This plate is the foot of a two-wheeled trolley for one gas cylinder. The cylinder stands on it, parked or tilted. Positions are from the floor point midway between the two uprights.

- Carries a foot ring 280 mm across, centred 26 mm ahead, with 1,470 N on it and no lasting bend.
- Top face at most 20 mm above the floor, as cylinders are walked on by hand.
- Two uprights are fixed on top. Their outer faces are 198 mm either side, and they reach from 30 mm ahead to 30 mm behind.
- A 4 mm gusset runs forward from each upright, 188 mm from the middle, to 180 mm ahead.
- The trolley tilts back about an axle 105 mm behind and 170 mm up, on tyres of 170 mm radius. The plate must not touch the floor then.
- Outdoor use; 2,000 a year.

The plate has to be low, yet span 376 mm between the gussets. I use 4 mm S235 sheet, laser cut, with lips folded down at the front and both sides. They stand on the floor and put the top at 18 mm.

Half the load acts about 99 mm inside each gusset: 735 N × 99 mm = 73 Nm. The 230 mm deep deck has 613 mm³, so the stress is 119 MPa of 235, without counting the front lip.

The foot ring reaches 114 mm behind the datum, so a heel runs back to 120 mm, narrowing to 130 mm as the ring does. It has no lip: one reaching the floor would lie 170.7 mm from the axle and scrape on tilting. The bare heel clears by 13 mm.

The side lips end 46 mm behind the datum, ahead of the axle, so they only rise. The front lip covers their ends, and small reliefs at the corners are closed by welding.

The model, in OpenSCAD:

```openscad
// Toe plate.

$fn = 96;

SHEET = 4;  // thickness of the toe plate, and of the gussets on it
PLATE_W = 412;
PLATE_FRONT = -192;
PLATE_BACK = 46;
PLATE_H = 18;  // the shortest lip that the brake folds
PLATE_BEND = SHEET;  // the least radius that the brake folds
PLATE_EDGE = PLATE_BEND + SHEET;
DECK_X = PLATE_W / 2 - PLATE_EDGE;  // where the bends begin
DECK_FRONT = PLATE_FRONT + PLATE_EDGE;
FRONT_LIP_X = PLATE_W / 2 - 1.5;  // filled by the corner's weld, as are the next two
CORNER_RELIEF = 2;
CORNER_GAP = 0.5;
HEEL_W = 130;  // carries the back of the foot ring; without a lip it clears the floor when tilted
HEEL_BACK = 120;

function arc(r, from, to) =
    let (n = $fn / 4)
    [for (i = [0 : n]) let (a = from + (to - from) * i / n) [r * cos(a), r * sin(a) - PLATE_EDGE]];

// from the deck's top face outward and down
module fold() {
    polygon(concat(arc(PLATE_EDGE, 90, 0), arc(PLATE_BEND, 0, 90)));
}

module deck() {
    translate([0, 0, PLATE_H - SHEET])
        linear_extrude(SHEET)
            polygon([
                [-DECK_X, DECK_FRONT],
                [DECK_X, DECK_FRONT],
                [DECK_X, PLATE_BACK],
                [HEEL_W / 2, HEEL_BACK],
                [-HEEL_W / 2, HEEL_BACK],
                [-DECK_X, PLATE_BACK]
            ]);
}

module side_fold() {
    translate([DECK_X, PLATE_BACK, PLATE_H])
        rotate([90, 0, 0])
            linear_extrude(PLATE_BACK - DECK_FRONT - CORNER_RELIEF)
                fold();
}

module front_fold() {
    translate([0, DECK_FRONT, PLATE_H])
        rotate([90, 0, -90])
            linear_extrude(2 * FRONT_LIP_X, center = true)
                fold();
}

// the front lip covers the side lips' ends
module front_lip() {
    translate([-FRONT_LIP_X, PLATE_FRONT, 0])
        cube([2 * FRONT_LIP_X, SHEET, PLATE_H - PLATE_EDGE]);
}

module side_lip() {
    translate([PLATE_W / 2 - SHEET, PLATE_FRONT + SHEET + CORNER_GAP, 0])
        cube([SHEET, PLATE_BACK - PLATE_FRONT - SHEET - CORNER_GAP, PLATE_H - PLATE_EDGE]);
}

module plate() {
    union() {
        deck();
        front_fold();
        front_lip();
        for (side = [0, 1])
            mirror([side, 0, 0]) {
                side_fold();
                side_lip();
            }
    }
}

plate();
```
